This housing joins a pneumatic gripper to a robot. Depths run down from the mounting face, angles from +X; hoses arrive at -90°.

- Robot: M8 screws at -90°, 30° and 150°, or M6 screws from below through the same holes; 6 mm dowels at 0° and 180°, on a 98 mm circle.
- Piston: sealed in an 82 mm bore, moving between depths 9 and 33.
- Cap: 83.05 mm spigot with O-ring above the piston, 84.8 mm flange, held by a 1.5 mm retaining ring.
- Rod bush: 22.06 h7, depths 34 to 41.
- Wedge: 51.9 mm across, guided, depths 41.5 to 69.5.
- Jaws: 26.94 wide, 21.44 high, sliding radially at -30°, 90° and 210°, depths 46.5 to 68.
- Cover below: six M5 screws, 37 mm out along each jaw's ray and 20 mm either side; two 4 mm dowels, 34 mm out at 30° and 150°, pressed 7 mm into the housing.
- Two 1/16 NPT hose stems, or air through two M4 feeds in the mounting face, which set screws close while hoses are used; two 4 mm magnetic switches.
- 7 bar; 85 N m per jaw.
- At most 1.2 kg; 300 a year.

The housing must be cylinder, slide and mounting flange within 1.2 kg. About 330 cm³ of metal remains, so aluminium gives 0.93 kg and steel 2.6 kg. Aluminium also lets the switches sense the piston. I take 7075-T6 for its threads and hard anodise it for the sliding jaws.

Bore, bush seat and wedge room are turned on one axis. The channels are then milled from below, 27 by 21.5 mm, which leaves 0.06 mm of play before anodising. A 7 mm partition holds the bush.

Above the bore a throat of 83.2 mm takes the cap. A tapered lead below it squeezes the piston's seal as it enters.

The hose ports sit 9.7 mm either side of the front M8 thread. That leaves 1.75 mm between the upper port's thread and the M8 thread, and the same to the nearer switch groove. Three round-ended reliefs, 13.5 mm wide, run up from below to the M8 core holes.

The part in CadQuery (millimetres):

```python
"""Body. Z counts up from the cover's face; the mounting face, where depths start, is at z = 68."""

import math
import cadquery as cq

BODY_D, BODY_H, RIM_CHAMFER = 110, 68, 0.7
EDGE = 0.3
LEAD_IN = 0.5
JAW_ANGLES = (-30, 90, 210)
BOLT_ANGLES = (-90, 30, 150)
BOLT_CIRCLE, BOLT_D, DOWEL_D = 98, 8, 6  # to the robot's adapter plate: three M8, and two H7 holes for ISO 8734 dowels
BOLT_THREAD, BOLT_DRILL, DOWEL_DEPTH = 12, 6.8, 8  # the core holes also pass M6 screws from the fingers' side
RELIEF_W, RELIEF_DEPTH = 13.5, 37.5
CHANNEL_W, CHANNEL_H = 27, 21.5
SEAT_D, SEAT_CHAMFER = 85, 0.8
SEAT_DEPTH = 4.8
RING_DEPTH = 1.4
RING_OD = 87.6
RING_GROOVE_W = 1.6
THROAT_D, THROAT_DEPTH, THROAT_MOUTH_D, THROAT_LEAD = 83.2, 11.8, 84, 0.9
BORE_D, BORE_DEPTH, BORE_LEAD = 82, 34, 1.7
PARTITION_T, WEDGE_ROOM_D = 7, 52  # the room's wall guides the wedge's rim
PORTS = ((9.7, 8.3), (-9.7, 29.3))  # x, depth
PORT_D = 7.9
PORT_DRILL = 6.3
SPOT_D, SPOT_Y = 13.5, 52.8
PORT_THREAD, PORT_DEPTH = 8.8, 10.3  # 7.4 of full thread and a bottoming tap's lead; a wrench-tight stem goes in 6.9
PASSAGE_D, PASSAGE_DROP = 3, 1.6  # below the port's axis
FEED_X, FEED_Y, FEED_D = 12.3, 45.9, 4  # M4 feeds in the mounting face
FEED_DRILL = 3.3
FEED_THREAD = 4.4
FEED_DEPTHS = (8, 28.5)
SENSORS = ((17.5, 47.4), (22.8, 45.5))  # x, distance in front of the axis
SENSOR_D, SENSOR_MOUTH, SENSOR_CHAMFER = 4.2, 3.6, 0.3  # C-slots for 4 mm round magnetic switches
SENSOR_ENTRY = (38, 63)  # open to its full width between these depths
BUSH_D = 22
COVER_SCREW_AT = (37, 20)
COVER_SCREW_D = 5
COVER_THREAD, COVER_DRILL, COVER_DRILLED = 12.5, 4.2, 15.5
COVER_PIN_D = 4
COVER_PIN_R = 34
COVER_PIN_IN = 7
COVER_PIN_TIGHT = 0.02
UNDERSIDE = cq.Plane(origin=(0, 0, 0), xDir=(1, 0, 0), normal=(0, 0, -1))


def polar(radius, angle, across=0):
    """x and y of a point that lies radius along a ray and across to its left."""
    a = math.radians(angle)
    return radius * math.cos(a) - across * math.sin(a), radius * math.sin(a) + across * math.cos(a)


BOLTS = [polar(BOLT_CIRCLE / 2, a) for a in BOLT_ANGLES]
DOWELS = [(side * BOLT_CIRCLE / 2, 0) for side in (1, -1)]
FEEDS = [(side * FEED_X, -FEED_Y) for side in (1, -1)]
COVER_SCREWS = [polar(COVER_SCREW_AT[0], a, side * COVER_SCREW_AT[1]) for a in JAW_ANGLES for side in (-1, 1)]
COVER_PINS = [polar(COVER_PIN_R, a) for a in BOLT_ANGLES[1:]]


def section(*points):
    """A closed outline in the XZ plane."""
    return cq.Workplane("XZ").polyline(points).close()


def reliefs():
    """The three round-ended notches that clear the heads of mounting screws."""
    return (
        cq.Workplane("XY")
        .polarArray(BOLT_CIRCLE / 2 + RELIEF_W / 2, BOLT_ANGLES[0], 360, len(BOLT_ANGLES))
        .slot2D(2 * RELIEF_W, RELIEF_W)
        .extrude(BODY_H - RELIEF_DEPTH)
    )


r, seat, throat, bore, bush, room = BODY_D / 2, SEAT_D / 2, THROAT_D / 2, BORE_D / 2, BUSH_D / 2, WEDGE_ROOM_D / 2
groove, step, lead, floor = BODY_H - RING_DEPTH, BODY_H - SEAT_DEPTH, BODY_H - THROAT_DEPTH, BODY_H - BORE_DEPTH
body = section(
    (room + LEAD_IN, 0), (r - EDGE, 0), (r, EDGE), (r, BODY_H - RIM_CHAMFER), (r - RIM_CHAMFER, BODY_H),
    (seat + SEAT_CHAMFER, BODY_H), (seat, BODY_H - SEAT_CHAMFER), (seat, groove), (RING_OD / 2, groove),
    (RING_OD / 2, groove - RING_GROOVE_W), (seat, groove - RING_GROOVE_W), (seat, step), (THROAT_MOUTH_D / 2, step), (throat, step - THROAT_LEAD),
    (throat, lead), (bore, lead - BORE_LEAD), (bore, floor), (bush + LEAD_IN, floor), (bush, floor - LEAD_IN),
    (bush, floor - PARTITION_T), (room, floor - PARTITION_T), (room, LEAD_IN),
).revolve(360, (0, 0, 0), (0, 1, 0))

# Jaw channels and bolt reliefs
half = CHANNEL_W / 2
channel = (
    cq.Workplane("YZ")
    .polyline([
        (half + EDGE, 0), (half, EDGE), (half, CHANNEL_H),  # lead-in for the jaw
        (-half, CHANNEL_H), (-half, EDGE), (-half - EDGE, 0),
    ])
    .close()
    .extrude(BODY_D)
)
for angle in JAW_ANGLES:
    body = body.cut(channel.rotate((0, 0, 0), (0, 0, 1), angle))
body = body.cut(reliefs())

# Mounting face
body = (
    body.copyWorkplane(cq.Workplane("XY", origin=(0, 0, BODY_H)))
    .pushPoints(BOLTS).cskHole(BOLT_D, BOLT_D + 2 * EDGE, 90, BOLT_THREAD)
    .pushPoints(BOLTS).hole(BOLT_DRILL, RELIEF_DEPTH + 1)
    .pushPoints(DOWELS).cskHole(DOWEL_D, DOWEL_D + 2 * LEAD_IN, 90, DOWEL_DEPTH)
)
for feed, depth in zip(FEEDS, FEED_DEPTHS):
    body = (
        body.pushPoints([feed]).cskHole(FEED_D, FEED_D + EDGE, 90, FEED_THREAD)
        .pushPoints([feed]).hole(FEED_DRILL, depth)
    )
body = (
    body.pushPoints([(x, -y) for x, y in SENSORS])
    .cskHole(SENSOR_D, SENSOR_D + 2 * SENSOR_CHAMFER, 90, SENSOR_ENTRY[0])
)

# Sensor grooves: a narrow mouth above, the full width below
entry_l, entry_z = SENSOR_ENTRY[1] - SENSOR_ENTRY[0], BODY_H - sum(SENSOR_ENTRY) / 2
for x, y in SENSORS:
    front = cq.Workplane("XZ", origin=(x, -y, entry_z))
    mouth = (
        front.slot2D(entry_l + SENSOR_D, SENSOR_D, 90).extrude(r - y)
        .moveTo(0, BODY_H / 2).rect(SENSOR_MOUTH, BODY_H).extrude(r - y)
    )
    pocket = (
        cq.Workplane("XZ", origin=(x, -y, entry_z))
        .moveTo(-SENSOR_D / 2, entry_l / 2)
        .lineTo(-SENSOR_D / 2, -entry_l / 2)
        .tangentArcPoint((0, -entry_l / 2 - SENSOR_D / 2), relative=False)
        .lineTo(0, entry_l / 2)
        .close()
        .revolve(360, (0, 0, 0), (0, 1, 0))
    )
    body = body.cut(mouth).cut(pocket)

# Side ports and their passages into the bore
for x, depth in PORTS:
    body = (
        body.copyWorkplane(cq.Workplane("XZ", origin=(x, -SPOT_Y, BODY_H - depth)))
        .circle(SPOT_D / 2).cutBlind(r - SPOT_Y)
        .moveTo(0, 0).cskHole(PORT_D, PORT_D + 2 * EDGE, 90, PORT_THREAD)
        .moveTo(0, 0).hole(PORT_DRILL, PORT_DEPTH)
        .moveTo(0, -PASSAGE_DROP).hole(PASSAGE_D, SPOT_Y - bore + PASSAGE_D)
    )

# Cover face
screws = [(x, -y) for x, y in COVER_SCREWS]
pins = [(x, -y) for x, y in COVER_PINS]
body = (
    body.copyWorkplane(cq.Workplane(UNDERSIDE))
    .pushPoints(screws).cskHole(COVER_SCREW_D, COVER_SCREW_D + 2 * EDGE, 90, COVER_THREAD)
    .pushPoints(screws).hole(COVER_DRILL, COVER_DRILLED)
    .pushPoints(pins).cskHole(COVER_PIN_D - COVER_PIN_TIGHT, COVER_PIN_D + 2 * EDGE, 90, COVER_PIN_IN + LEAD_IN)
)

result = body
```
